- Side wall of a drone's camera cage, left or right; it also ties the floor plate to the deck above.
- Datum: floor plate's top, y to the rear, z up, mm.
- M3 screws from below at y -12.5 and -5, and from above at y 27.5 through a deck whose underside is at z 25 and whose front edge is at y 23.5. Each reaches about 5 into the cheek.
- The walls stand 26 apart inside. A crossbar between them at (2, 33) is held by an M2.5 screw through each wall.
- The camera pivots at (1, 18.5). A second screw, 8 below, swings with it from 15° to 45° of tilt. A soft insert round both needs a seat reaching 4.5 beyond the screws, and must not turn.
- An action camera pulls on the crossbar with 7 N; crashes hit the nose first.
- 1,000 a year, preferably one shape.

Crashes land here, and the screws need threads in the wall's edge, so the cheek is milled from 7075 aluminium. At 6 mm thick it keeps 1.5 mm of metal on each side of an M3 thread.

The threaded holes lie at mid-thickness and both faces are chamfered alike, so one shape stands left or right.

The outline leans back from a long foot on the floor plate to the deck, with a horn up to the crossbar's hole. The insert's seat follows the pivot and the whole swing of the lower screw. That makes it egg-shaped, so the insert can't turn in it. A 0.4 mm chamfer leads the insert in. Under the lower screw the seat runs straight between the ends of the swing, so at 30° of tilt it reaches 4.23 mm, 0.27 short of the 4.5 asked. That bottom must become an arc of 12.5 mm radius round the pivot, and the insert, which is moulded to the same line, must change with it.

Two three-cornered windows save mass, with 1.8 mm corners that a small cutter can reach. The three tapped holes run out into the front window, the seat and the sloping back.

The model, in FreeCAD:

```python
"""Cage cheek. Lies flat: x is the frame's y, and y its z. The same piece stands left and right."""

import math
import FreeCAD as App
import Part
from FreeCAD import Vector

M25_CLEAR = 2.7
LEAD_IN = 0.4
BAY_H = 25
CHEEK_T = 6
CHEEK_CHAMFER = 0.8
CAMERA_PIVOT = (1, 18.5)
CAMERA_SCREW_PITCH = 8
TILT_RANGE = (15, 45)
MID_TILT, TILT_SWING = sum(TILT_RANGE) / 2, TILT_RANGE[1] - TILT_RANGE[0]
BAR_AT = (2, 33)
BUMPER_SCREW_Y, FOOT_SCREW_Y, TOP_SCREW_Y = -12.5, -5, 27.5
CHEEK_PLAN = [(-22, 0, 1), (-1, 0, 2), (31.5, 20, 2), (31.5, BAY_H, 1), (22, BAY_H, 6), (10, 30, 6), (1.5, 41, 4.5),
              (-5.5, 26, 12), (-22, 3.5, 4)]
CHEEK_CORNER, SEAT_R = 1.8, 4.5  # the seat lies this far round the pivot screw, and round the lower screw at both ends of its swing
FRONT_WINDOW, REAR_WINDOW = [(-17.5, 4.5), (-6, 4.5), (-11.8, 12)], [(6.5, 7.8), (27, 20.5), (8.8, 26.6)]
CHEEK_TAPS = [((BUMPER_SCREW_Y, 0, CHEEK_T / 2), (0, 1, 0), 6.5), ((FOOT_SCREW_Y, 0, CHEEK_T / 2), (0, 1, 0), 9.5),
              ((TOP_SCREW_Y, BAY_H, CHEEK_T / 2), (0, -1, 0), 9)]


def on_arm(u, v, angle):
    """The point u, v turned about the origin by an angle in degrees, anticlockwise."""
    c, s = math.cos(math.radians(angle)), math.sin(math.radians(angle))
    return u * c - v * s, u * s + v * c


def outline(corners):
    """A face through corners given as x, y, radius."""
    points = [Vector(x, y, 0) for x, y, r in corners]
    arcs = []
    for i, (x, y, r) in enumerate(corners):
        corner = points[i]
        back = (points[i - 1] - corner).normalize()
        ahead = (points[(i + 1) % len(points)] - corner).normalize()
        inward = (back + ahead).normalize()
        half = back.getAngle(ahead) / 2
        reach = r / math.tan(half)
        arcs.append((corner + back * reach, corner + inward * (r / math.sin(half) - r), corner + ahead * reach))
    edges = []
    for i, (start, middle, end) in enumerate(arcs):
        edges.append(Part.Arc(start, middle, end).toShape())
        edges.append(Part.LineSegment(end, arcs[(i + 1) % len(arcs)][0]).toShape())
    return Part.Face(Part.Wire(edges))


def round_camera_screws(r, plane):
    """A face that reaches r beyond the camera's pivot screw, at the origin, and beyond its lower screw at both ends of the swing, with a straight line between them."""
    x, y = on_arm(CAMERA_SCREW_PITCH, 0, TILT_SWING / 2 - 90)
    corners = [plane.multVec(Vector(*p)) for p in ((0, 0, 0), (-x, y, 0), (x, y, 0))]
    return Part.Face(Part.makePolygon(corners + corners[:1])).makeOffset2D(r)


def rim_edges(shape):
    """The edges that lie in the cheek's bottom or top face."""
    return [e for e in shape.Edges if abs(e.CenterOfMass.z - CHEEK_T / 2) > CHEEK_T / 2 - 0.01]


up = Vector(0, 0, CHEEK_T)
seat = App.Placement(Vector(*CAMERA_PIVOT, 0), App.Rotation(Vector(0, 0, 1), -MID_TILT))

cheek = outline(CHEEK_PLAN).extrude(up)
cheek = cheek.makeChamfer(CHEEK_CHAMFER, rim_edges(cheek))
for window in (FRONT_WINDOW, REAR_WINDOW):
    cheek = cheek.cut(outline([(x, y, CHEEK_CORNER) for x, y in window]).extrude(up))

pocket = round_camera_screws(SEAT_R, seat).extrude(up)
cheek = cheek.cut(pocket)
cheek = cheek.makeChamfer(LEAD_IN, [e for e in rim_edges(cheek) if e.distToShape(pocket)[0] < 0.01])

cheek = cheek.cut(Part.makeCylinder(M25_CLEAR / 2, CHEEK_T, Vector(*BAR_AT, 0)))
for at, along, depth in CHEEK_TAPS:
    cheek = cheek.cut(Part.makeCylinder(3 / 2, depth, Vector(*at), Vector(*along)))

result = cheek
Part.show(result)
```
